The last pinion of a servo's gear train carries its highest tooth force. Datum: the pinion's lower end, z = 0.

- It turns on a fixed, hardened 2 mm pin, at up to 172 rpm, in grease.
- Output gear: 33 teeth, module 0.5, 20°, shift -0.3, axis 11.25 mm away, teeth from z = 0 to 3.9 mm.
- Stall torque at that output gear: 1.99 N·m.
- The pinion is driven by a wheel on the same axis, z = 4.4 to 6.6 mm, root diameter 12.7 mm. The wheel's bore can be shaped to suit.
- A fixed thrust face, 5 mm in diameter, lies at z = 7.0 mm. The gear below ends at z = -0.05 mm.
- The shop cannot grind bores under 3 mm.
- 100,000 are needed yearly.

At stall the teeth push with 1.99 / 0.00825 = 241 N, or 0.72 N·m on this pinion. That calls for 16MnCr5 with a hardened case. The axis distance gives 45 teeth in all, so there are 12 here. A shift of +0.3 thickens them at the root and balances the output gear's shift.

The piece is turned and hobbed over its whole 6.9 mm length. At the top, 2.5 mm of the teeth are turned down from 7.3 to 6.5 mm. This stub fits a grooved bore in the wheel, so teeth carry the torque and no key is needed. The step sets the wheel's height, and the stub stands 0.3 mm above the wheel as the thrust face, leaving 0.1 mm to the fixed face.

The bore is reamed to 2.03 mm before hardening, since it cannot be ground afterwards. It leaves 1.5 mm of steel under the tooth roots.

The model, in build123d:

```python
"""Third pinion."""

import math
from collections import namedtuple
from build123d import *

Gear = namedtuple("Gear", "module teeth shift pressure_angle", defaults=(20,))
THIRD_PINION = Gear(0.5, 12, 0.3)
BACKLASH = 0.02  # taken off each tooth
PIN_BORE = 2.03
END_PLAY, FACE_GAP = 0.1, 0.5  # at each thrust face, and between gears that overlap; with both at the ends of their float 0.2 or more is left
PRESS = 0.04
HARD_PRESS = 0.015
LOWER_BUSH_Z = 23.8
Stub = namedtuple("Stub", "d length bore press")
FIRST_STUB = Stub(3.7, 1.2, 3.1, PRESS)
THIRD_STUB = Stub(6.5, 2.5, 5.2, HARD_PRESS)
SECOND_WHEEL_T = 1.3
OUTPUT_T = 3.9
FIRST_Z = LOWER_BUSH_Z + END_PLAY
SECOND_Z = FIRST_Z + FIRST_STUB.length + FACE_GAP
THIRD_Z = SECOND_Z + SECOND_WHEEL_T + FACE_GAP
THIRD_WHEEL_Z = THIRD_Z + OUTPUT_T + FACE_GAP
THIRD_PINION_L = THIRD_WHEEL_Z + THIRD_STUB.length - THIRD_Z
UP = Align.CENTER, Align.CENTER, Align.MIN


def tip_d(gear):
    return gear.module * (gear.teeth + 2 + 2 * gear.shift)


def root_d(gear):
    return gear.module * (gear.teeth - 2.5 + 2 * gear.shift)


def teeth(gear, z=0.0, outside_d=None, thinner=BACKLASH):
    """The outline of an involute gear with a tooth on +X, turned down to outside_d if that is given."""
    pressure = math.radians(gear.pressure_angle)
    pitch_r, root_r, tip_r = gear.module * gear.teeth / 2, root_d(gear) / 2, (outside_d or tip_d(gear)) / 2
    base_r, foot_r, step = pitch_r * math.cos(pressure), root_r + 0.25 * gear.module, 2 * math.pi / gear.teeth
    thickness = gear.module * (math.pi / 2 + 2 * gear.shift * math.tan(pressure)) - thinner
    involute = lambda angle: math.tan(angle) - angle
    half = lambda r: thickness / (2 * pitch_r) + involute(pressure) - involute(math.acos(min(base_r / r, 1)))
    point = lambda r, angle: (r * math.cos(angle), r * math.sin(angle))
    radii = [foot_r + (tip_r - foot_r) * k / 4 for k in range(5)]
    edges = []
    for middle in (k * step for k in range(gear.teeth)):
        rising, falling = ([Vector(point(r, middle + way * half(r))) for r in radii] for way in (-1, 1))
        edges += [Edge.make_spline(rising), Edge.make_three_point_arc(rising[-1], point(tip_r, middle), falling[-1]), Edge.make_spline(falling[::-1]),
                  Edge.make_three_point_arc(falling[0], point(root_r, middle + step / 2), point(foot_r, middle + step - half(foot_r)))]
    return Face(Wire(edges)).moved(Location((0, 0, z)))


def turned(*points):
    """A half section through points (diameter, z)."""
    with BuildSketch(Plane.XZ) as section:
        Polygon(*[(d / 2, z) for d, z in points], align=None)
    return section.sketch


gear = THIRD_PINION
stub = THIRD_STUB
length = THIRD_PINION_L
stub_below = False

with BuildPart() as pinion:
    extrude(teeth(gear), length)
    z0 = 0 if stub_below else length - stub.length
    revolve(turned((stub.d, z0), (10, z0), (10, z0 + stub.length), (stub.d, z0 + stub.length)), Axis.Z, mode=Mode.SUBTRACT)
    Cylinder(PIN_BORE / 2, length, align=UP, mode=Mode.SUBTRACT)

result = pinion.part
```
